Two planetary stages run inside this ring, which also forms the gearbox's outer case. From its rear end, three 36-tooth planets, 8 mm wide, start at 11.2 mm on a 12 mm orbit, and three 34-tooth planets, 10 mm wide, start at 25.3 mm on a 12.5 mm orbit; all have module 0.5, 20 degrees and a profile shift of -0.3. Flanges with spigots of 45.96 x 10.5 mm enter both ends, their 52 mm rims 53 mm apart, each with four radial M4 threads 5.5 mm in from the ring's end at 45, 135, 225 and 315 degrees. A thrust washer of 45 x 0.5 mm lies between the rear spigot and the first planets, with 0.2 mm of end play. The output gives 12 Nm at peak, through a last stage of 6.25:1. Four M6 mounting screws pass outside on a 63 mm circle, the edges of their 10 mm heads 26.5 mm from the axis. Yearly need: 5,000.

Both orbits suit the same 84 internal teeth: 36 + 2 x 12 / 0.5 = 84, and 34 + 2 x 12.5 / 0.5 = 84. So one broach cuts both stages in a single pass.

At 12 Nm the ring takes 12 x 0.84 = 10.1 Nm, or 160 N per planet at 21 mm radius. On 10 mm of face that is 160 / (10 x 0.5) = 32 MPa, about 100 MPa at the tooth root with a form factor of 3. Heat-treated 42CrMo4 tube carries this and can still be turned and broached, so no hardening distorts the thin ring afterwards. Zinc plating protects it as the outer case.

The outside is 52 mm, flush with the flanges and 0.5 mm clear of the mounting screws. The wall behind the teeth is 4.5 mm. Seats of 46 mm, 11.2 mm deep, leave 3 mm, enough to sink countersunk M4 heads until only their rims stand out, by under 0.2 mm.

CAD program (build123d, mm):

```python
"""Ring gear."""

import math
from build123d import *

EDGE, LEAD = 0.3, 0.5  # broken edge, lead-in chamfer
GEAR_D = 52
RING_L = 53
RADIAL_Z, RADIAL_ANGLES, RADIAL_SINK, RADIAL_HOLE = 5.5, (45, 135, 225, 315), 8.6, 4.3  # countersink DIN 74 A m 4
MODULE = 0.5
PRESSURE_ANGLE = 20
SHIFT = 0.3
BACKLASH = 0.03
RING_TEETH = 84
RING_TIP_D = 40.9
END_PLAY = 0.2
WASHER_T = 0.5
FLANGE_SEAT = 46
FLANGE_SEAT_L = 10.5


def polar(radius, angle):
    return radius * math.cos(math.radians(angle)), radius * math.sin(math.radians(angle))


def on_circle(radius, angles):
    return [polar(radius, angle) for angle in angles]


def chamfered(corners):
    """The corners of a turned section, with each chamfer as its two ends."""
    points = []
    for k, corner in enumerate(corners):
        if len(corner) == 2:
            points.append(corner)
            continue
        for near in (corners[k - 1], corners[(k + 1) % len(corners)]):
            share = corner[2] / math.dist(corner[:2], near[:2])
            points.append(tuple(a + (b - a) * share for a, b in zip(corner[:2], near[:2])))
    return points


def turned(corners):
    with BuildSketch(Plane.XZ) as sketch:
        Polygon(*chamfered(corners), align=None)
    return sketch.sketch


def radial(radius, z, angle):
    """A place on a cylinder, with its Z axis pointing outward."""
    return Rot(0, 0, angle) * Pos(radius, 0, z) * Rot(0, 90, 0)


def flank(teeth, module, shift, backlash, radius):
    """Half the angle that an involute tooth takes up at this radius."""
    pressure = math.radians(PRESSURE_ANGLE)
    at_radius = math.acos(min(1, module * teeth / 2 * math.cos(pressure) / radius))
    thickness = module * (math.pi / 2 + 2 * shift * math.tan(pressure)) - backlash
    return math.degrees(thickness / (module * teeth) + math.tan(pressure) - pressure - math.tan(at_radius) + at_radius)


def tip_d(teeth, shift):
    return MODULE * (teeth + 2 + 2 * shift)


def gear(teeth, shift, backlash, root, tip):
    """The outline of a spur gear between two diameters, with round roots and a tooth on +X."""
    low = root / 2 + 0.3 * MODULE
    start = max(low, MODULE * teeth / 2 * math.cos(math.radians(PRESSURE_ANGLE)))
    side = [(r, flank(teeth, MODULE, shift, backlash, r)) for r in (start, 0.6 * start + 0.2 * tip, tip / 2)]
    foot, land, step = side[0][1], side[2][1], 360 / teeth
    with BuildSketch() as sketch:
        with BuildLine():
            for middle in (k * step for k in range(teeth)):
                for way in (-1, 1):
                    ThreePointArc(*[polar(r, middle + way * half) for r, half in side])
                    if start > low:
                        Line(polar(low, middle + way * foot), polar(start, middle + way * foot))
                ThreePointArc(*on_circle(tip / 2, (middle - land, middle, middle + land)))
                ThreePointArc(polar(low, middle + foot), polar(root / 2, middle + step / 2), polar(low, middle + step - foot))
        make_face()
    face = sketch.face()
    return face if face.normal_at().Z > 0 else -face


RING_SEAT_DEPTH = FLANGE_SEAT_L + WASHER_T + END_PLAY
RING_ROOT_D = tip_d(RING_TEETH, -SHIFT) + MODULE / 2
RING_SECTION = [(FLANGE_SEAT / 2, 0, LEAD), (GEAR_D / 2, 0, EDGE), (GEAR_D / 2, RING_L, EDGE), (FLANGE_SEAT / 2, RING_L, LEAD), (FLANGE_SEAT / 2, RING_L - RING_SEAT_DEPTH),
                (RING_TIP_D / 2, RING_L - RING_SEAT_DEPTH, EDGE), (RING_TIP_D / 2, RING_SEAT_DEPTH, EDGE), (FLANGE_SEAT / 2, RING_SEAT_DEPTH)]
RADIAL_HOLES = [(z, angle) for z in (RADIAL_Z, RING_L - RADIAL_Z) for angle in RADIAL_ANGLES]


def ring_teeth():
    return gear(RING_TEETH, -SHIFT, -BACKLASH, RING_TIP_D - 0.4, RING_ROOT_D)


with BuildPart() as ring:
    revolve(turned(RING_SECTION), Axis.Z)
    extrude(ring_teeth(), RING_L, mode=Mode.SUBTRACT)
    with Locations([radial(GEAR_D / 2, z, angle) for z, angle in RADIAL_HOLES]):
        CounterSinkHole(RADIAL_HOLE / 2, RADIAL_SINK / 2, (GEAR_D - FLANGE_SEAT) / 2 + 1, 90)

result = ring.part
```
